- Fixes a plastic housing to a hot cooking plate without letting the two touch at the screw.
- Datum: top of a 7 mm cast boss on the plate, at up to about 230 °C.
- Screw: 3.5 mm tapping, 9.5 mm long, with a head 6.6 mm across and 2.9 mm high; it needs at least 7 mm in the boss.
- Housing: PBT panel, 2.2 mm thick, outer face 9 mm above the boss, with a 10.8 mm hole. A recess round the hole is 14.2 mm across.
- The panel must be held against lifting off: 230 N at the worst fixing.
- Some of the open ends are closed with a push-in plug for a 7.7 mm hole.
- 2,400,000 a year.

The screw has to sit low in the boss while the panel is held 9 mm higher, so the piece is a cup. The screw clamps its floor, and a flange at its mouth holds the panel.

PBT would melt at this boss. I mould the cup in PPS with 40% glass, which melts at about 280 °C. The floor is 1.8 mm thick, which leaves 7.7 mm of screw in the boss.

The wall is only 1.3 mm, to choke the heat: 0.3 W/mK × 37 mm² over 9 mm passes about 0.2 W at 150 °C difference. It still carries the pull, 230/37 = 6 MPa.

The body tapers from 10 to 10.3 mm and leaves about 0.24 mm of air all round in the panel's hole. The flange is 13.5 mm across, overlaps the panel by 1.3 mm and fits the recess. The bore opens to 7.7 mm at the mouth for the plug.

CAD program (FreeCAD, mm):

```python
"""Insulator."""

from math import radians, tan
import FreeCAD as App
import Part
from FreeCAD import Vector

CUP_D, CUP_BORE, CUP_H, CUP_FLOOR, CUP_FLANGE_D, CUP_FLANGE_T = 10, 7.4, 10.5, 1.8, 13.5, 1.5
CUP_SEAT = CUP_H - CUP_FLANGE_T


def make_insulator():
    t1, t2 = tan(radians(1)), tan(radians(2))
    points = [
        Vector(3.9 / 2 - CUP_FLOOR * t1, 0, 0),
        Vector(CUP_D / 2, 0, 0),
        Vector(CUP_D / 2 + CUP_SEAT * t1, 0, CUP_SEAT),
        Vector(CUP_FLANGE_D / 2 - CUP_FLANGE_T * t2, 0, CUP_SEAT),
        Vector(CUP_FLANGE_D / 2, 0, CUP_H),
        Vector(CUP_BORE / 2 + (CUP_H - CUP_FLOOR) * t1, 0, CUP_H),
        Vector(CUP_BORE / 2, 0, CUP_FLOOR),
        Vector(3.9 / 2, 0, CUP_FLOOR),
    ]
    profile = Part.Face(Part.makePolygon(points + points[:1]))
    return profile.revolve(Vector(0, 0, 0), Vector(0, 0, 1), 360)


result = make_insulator()
Part.show(result)
```
